Cables and vacuum tubes cross our machine's cabinet from front to rear at four places, two near the floor and two under the deck. They need support between two crossbars of 40 mm profile, whose facing sides are 300 mm apart, with a groove for M8 slot nuts at mid-height.

Each crossing has up to three bundles side by side, the thickest 16 mm across, 24 mm from centre to centre. They must be tied down every 105 mm, so that power and signal cables stay apart. The surface they lie on must be flush with the crossbars: with their tops near the floor, with their undersides below the deck, where the bundles hang from it. One design should do for both.

The bundles weigh less than 10 N together and don't move. Later cables must be easy to add. At 20 machines a year, that makes 80.

The tray is a shallow channel: a web 300 mm long and 100 mm wide, with a 30 mm flange folded at each end. The flanges lie against the crossbars' facing sides and put the web flush with their faces. Turned over, the same piece serves under the deck.

Two 9 mm holes in each flange, 20 mm from the web's face, meet the crossbar's groove. The flange goes on 10 mm beyond them to carry the screws' heads.

The web has three rows of four slots, each 14 x 30 mm, at 24 mm pitch. Between them remain three strips 10 mm wide, one for each bundle, and a cable tie passes round a strip at any row. The rows are 105 mm apart. A new cable needs only a new tie.

Galvanised steel, 2 mm thick, is laser-cut and folded. It needs no paint, and at under 10 N strength isn't in question.

The part in FreeCAD (millimetres):

```python
"""Cable tray. Spans two crossbars, flush with their faces; three lanes of cables are tied to the webs between its slots."""

import FreeCAD as App
import Part
from FreeCAD import Vector

PROFILE = 40
THIN_LUG = 2
BEARER_Y = 170  # from midway between the two crossbars to the centre line of each
CABLE_TRAY_W = 100
CABLE_TRAY_L = 2 * BEARER_Y - PROFILE
LANE_PITCH = 24
TIE_PITCH = 105
TIE_ROWS = 3
CLEAR = {2: 2.4, 2.5: 2.9, 3: 3.4, 4: 4.5, 5: 5.5, 6: 6.6, 8: 9}
BOTH = (-1, 1)


def rounded_block(length, bottom, top, radius):
    """Block across the tray's width, with its two upper edges along x rounded."""
    block = Part.makeBox(CABLE_TRAY_W, length, top - bottom, Vector(-CABLE_TRAY_W / 2, -length / 2, bottom))
    edges = [e for e in block.Edges
             if abs(e.CenterOfMass.x) < 0.01 and abs(e.CenterOfMass.z - top) < 0.01]
    return block.makeFillet(radius, edges)


def slot(x, y, length, width, depth):
    """Slot along y, going down from z = 0."""
    r, s = width / 2, (length - width) / 2
    a, b = Vector(x + r, y - s, 0), Vector(x + r, y + s, 0)
    c, d = Vector(x - r, y + s, 0), Vector(x - r, y - s, 0)
    wire = Part.Wire([
        Part.LineSegment(a, b).toShape(),
        Part.Arc(b, Vector(x, y + s + r, 0), c).toShape(),
        Part.LineSegment(c, d).toShape(),
        Part.Arc(d, Vector(x, y - s - r, 0), a).toShape(),
    ])
    return Part.Face(wire).extrude(Vector(0, 0, -depth))


t, flange = THIN_LUG, PROFILE / 2 + 10

# sheet bent with an inside radius of one thickness
tray = rounded_block(CABLE_TRAY_L, -flange, 0, 2 * t)
tray = tray.cut(rounded_block(CABLE_TRAY_L - 2 * t, -flange, -t, t))

slots = [slot((i - 1.5) * LANE_PITCH, (j - (TIE_ROWS - 1) / 2) * TIE_PITCH, 30, 14, t)
         for i in range(4) for j in range(TIE_ROWS)]

# each drill passes through both flanges
holes = [Part.makeCylinder(CLEAR[8] / 2, CABLE_TRAY_L,
                           Vector(x * LANE_PITCH, -CABLE_TRAY_L / 2, -PROFILE / 2), Vector(0, 1, 0))
         for x in BOTH]

result = tray.cut(slots + holes)
Part.show(result)
```
